A brace rod ends at the side of a steel tube column and needs something to bolt to. The column's wall is flat, 6 mm thick and 100 mm wide; its inside can't be reached.

The brace has a standard M10 rod end with a ball 14 mm wide, held by an M10 × 25 screw at right angles to the wall. The rod leaves across the wall, and its locknut, 16 mm across flats, sits 43 mm from the screw, still over the column. The nut must turn freely past the wall.

The point lies 5 mm off the middle of the wall. The brace pulls with up to 2 kN, parallel to the wall. It is fitted once and seldom removed, in a dry building. We need 200 a year.

A 6 mm wall holds too little M10 thread, and no nut can be placed behind it. So the thread needs its own piece of steel on the outside: a turned S355 disc, 50 mm in diameter and 12 mm thick, welded on.

The screw passes 14 mm of rod end and has 11 mm left, which a 12 mm disc takes up without the screw touching the column. The wall behind needs no hole.

The thickness also sets the rod's distance. Its axis runs 12 + 7 = 19 mm from the wall. The locknut's corners reach 9.2 mm, so nearly 10 mm stays free.

The pull acts 19 mm out and tips the disc with 38 N m. Round a 50 mm weld that and the pull itself make under 25 N per mm, so a small fillet is ample. The outer rim has a 2 mm chamfer.

CAD program (FreeCAD, mm):

```python
"""Stay boss."""

import FreeCAD as App
import Part
from FreeCAD import Vector

STAY_BOSS = 12

# (radius, z) corners, revolved about z
profile = [(5, 0), (25, 0), (25, STAY_BOSS - 2), (23, STAY_BOSS), (5, STAY_BOSS)]
points = [Vector(r, 0, z) for r, z in profile]
face = Part.Face(Part.makePolygon(points + points[:1]))
boss = face.revolve(Vector(0, 0, 0), Vector(0, 0, 1), 360)

result = boss
Part.show(result)
```
